A robot arm stands on an adapter plate on a granite table. Two dowels locate the plate, and each needs a firm seat in the stone.

- 120 a year, two per table, 180 mm apart.
- The stone works core blind holes 18.2 mm across and 32.2 mm deep. They cannot hold dowel tolerances on the spacing.
- The dowel is 6 mm by 20 mm; half its length must stand up into the plate.
- The plate must lie on the stone, not on the seat.
- Worst side load: the arm's 137 N·m about the pair, or about 760 N on each dowel if the plate's screws slip.
- The table is wiped with water and alcohol.

The stone can't be reamed to a dowel fit, so a metal bush is bonded in with the adapter plate and its dowels as the jig. The 0.1 mm of adhesive all round takes up the error in the cored spacing.

The bush is turned from 303 stainless bar, which cuts cleanly and stands the wiping. It is 18 mm across and 32 mm long, so it sits 0.2 mm below the surface. The bond covers π × 18 × 32 = 1,800 mm².

The bore is reamed to 6 mm for 10 mm, half the dowel. At 760 N the dowel's pressure averages 760/(6 × 9.5) = 13 MPa, and about four times that at the mouth. A slightly smaller drilled hole runs on below, to give the reamer room. The bore is blind, so adhesive can't rise into it. A countersink leads the dowel in, and 0.5 mm chamfers ease the bush into the stone.

The part in build123d (millimetres):

```python
"""Dowel bush."""

from typing import NamedTuple
from build123d import *

PITCH = {3: 0.5, 4: 0.7, 5: 0.8, 6: 1.0, 8: 1.25, 10: 1.5, 12: 1.75, 20: 2.5}
LEAD_IN = 0.5
REAM_STOCK, REAM_ROOM = 0.2, 1.8  # the drill is so much smaller than the reamer, and goes so much deeper
CENTRE = [(0, 0)]


class Holes(NamedTuple):
    """Like holes in one face, whose z points out of the metal. kind: drill, ream, ream blind, tap (blind) or tap through."""

    face: Plane
    at: list
    d: float
    depth: float
    kind: str = "drill"
    bore: tuple = (0, 0)  # counterbore: diameter, depth
    sink: float = 0  # diameter of a 90 degree countersink
    fine: float = 0  # pitch of a fine thread

    @property
    def pitch(self):
        return self.fine or PITCH[self.d]

    def seats(self, frame=Location(), lift=0):
        """Where the screws of these holes bear."""
        return [frame * self.face.location * Pos(x, y, lift - self.bore[1]) for x, y in self.at]

    def threads(self):
        ends = [[list(self.face.from_local_coords((x, y, z))) for z in (0, -self.depth)] for x, y in self.at]
        return [{"male": False, "d": self.d, "pitch": self.pitch, "from": a, "to": b} for a, b in ends]


def top(z):
    return Plane.XY.offset(z)


LARGE_INSERT = (18, 32, 8, 22)
DOWEL_D = 6
DOWEL_SUNK = 10
BUSH_BORE = Holes(top(0), CENTRE, DOWEL_D, DOWEL_SUNK, "ream blind", sink=DOWEL_D + 2 * LEAD_IN)


def sketch(points, plane=Plane.XY, radius=0):
    with BuildSketch(plane) as drawn:
        Polygon(*points, align=None)
        if radius:
            fillet(drawn.vertices(), radius)
    return drawn.sketch


def turned(profile, mode=Mode.ADD):
    """Revolves an outline of (radius, z) about z."""
    revolve(sketch(profile, Plane.XZ), Axis.Z, mode=mode)


def cutter(profile):
    return Solid.revolve(Face(Wire.make_polygon([(r, 0, z) for r, z in profile])), 360, Axis.Z)


def drill(*tables):
    """Cuts sets of holes. A blind thread has three pitches of core hole under it, a blind reamed hole a short one."""
    tools = []
    for holes in tables:
        r, (bore, sunk) = holes.d / 2, holes.bore
        mouth = [(bore / 2, 0), (bore / 2, -sunk), (r, -sunk)] if bore else [(holes.sink / 2, 0), (r, r - holes.sink / 2)] if holes.sink else [(r, 0)]
        foot = [(r, -holes.depth), (0, -holes.depth)]
        if holes.kind in ("tap", "ream blind"):
            less, beyond = (holes.pitch, 3 * holes.pitch) if holes.kind == "tap" else (REAM_STOCK, REAM_ROOM)
            core, floor = r - less / 2, -holes.depth - beyond
            foot[1:] = [(core, -holes.depth), (core, floor), (0, floor - 0.6 * core)]
        tool = cutter([(0, 0), *mouth, *foot])
        tools += [tool.moved(holes.face.location * Pos(x, y)) for x, y in holes.at]
    add(tools, mode=Mode.SUBTRACT)


def solid_of(profile, *holes):
    with BuildPart() as part:
        turned(profile)
        if holes:
            drill(*holes)
    return part.part


def insert_profile(size):
    r, length = size[0] / 2, size[1]
    return [(0, 0), (r - LEAD_IN, 0), (r, -LEAD_IN), (r, LEAD_IN - length), (r - LEAD_IN, -length), (0, -length)]


result = solid_of(insert_profile(LARGE_INSERT), BUSH_BORE)
```
